- Holds a spring-loaded stack of lenses inside an endoscope's barrel, and comes out for repair.
- Datum: the floor of the barrel's threaded hole; plus is toward the open rear.
- Hole: plain Ø5.5 from 0 to 1.0, M6 × 0.5 from 1.0 to 4.7. A Ø4.4 bore leads on through the floor.
- Spring: outer Ø3.3, wire 0.3. It stands in a lens tube within that bore, and must be held with its end at 0, where it pushes with 2 N. The tube is Ø3.47 inside, keeps the spring central and ends at -0.5.
- A prism's face stands at 4.78, and the front of its seat at 4.7.
- Light passes along the axis; the neighbouring spacers are open to Ø2.8.
- Reached only from the rear, through a Ø7.5 bore. The barrel is stainless steel.
- Steam at 134 °C, dry inside. Quantity: 400 a year.

With only 2 N to hold, strength doesn't matter. Position, light and removal do. Brass turns easily and doesn't seize in a steel thread, and blackening stops stray reflections.

A plain nose, Ø5.3 and 1.5 mm long, passes the unthreaded end of the hole and seats on the floor. The floor, not the fitter's feel, then sets the spring's length. Behind the nose are 3 mm of M6 × 0.5 thread, with bevelled ends.

The Ø2.8 hole matches the spacers. It still leaves a land under the spring, whose coil spans Ø2.7 to Ø3.3. The piece is 4.5 mm long, so it stays 0.2 mm clear of the prism's seat and 0.28 mm clear of the glass. A 1 mm wide slot, 0.6 mm deep, takes a screwdriver from the rear.

The part in CadQuery (millimetres):

```python
"""Retainer."""

import cadquery as cq

RELIEF_DEEP = 0.35
DRIVER_W, DRIVER_DEEP = 1, 0.6              # screwdriver slots
CLEAR = 2.8
RETAINER_M, RETAINER_L = 6, 4.5
RETAINER_NOSE_L = 1.5                       # seats on the floor of the tapped hole

retainer = (
    cq.Workplane("XZ")
    .moveTo(CLEAR / 2, 0)
    .lineTo(RETAINER_M / 2 - RELIEF_DEEP, 0)
    .lineTo(RETAINER_M / 2 - RELIEF_DEEP, RETAINER_NOSE_L)
    .lineTo(RETAINER_M / 2, RETAINER_NOSE_L + RELIEF_DEEP)
    .lineTo(RETAINER_M / 2, RETAINER_L - RELIEF_DEEP)
    .lineTo(RETAINER_M / 2 - RELIEF_DEEP, RETAINER_L)
    .lineTo(CLEAR / 2, RETAINER_L)
    .close()
    .revolve(360, (0, 0, 0), (0, 1, 0))
    .faces(">Z")
    .workplane(origin=(0, 0, RETAINER_L))
    .rect(DRIVER_W, 2 * RETAINER_M)
    .cutBlind(-DRIVER_DEEP)
)

result = retainer
```
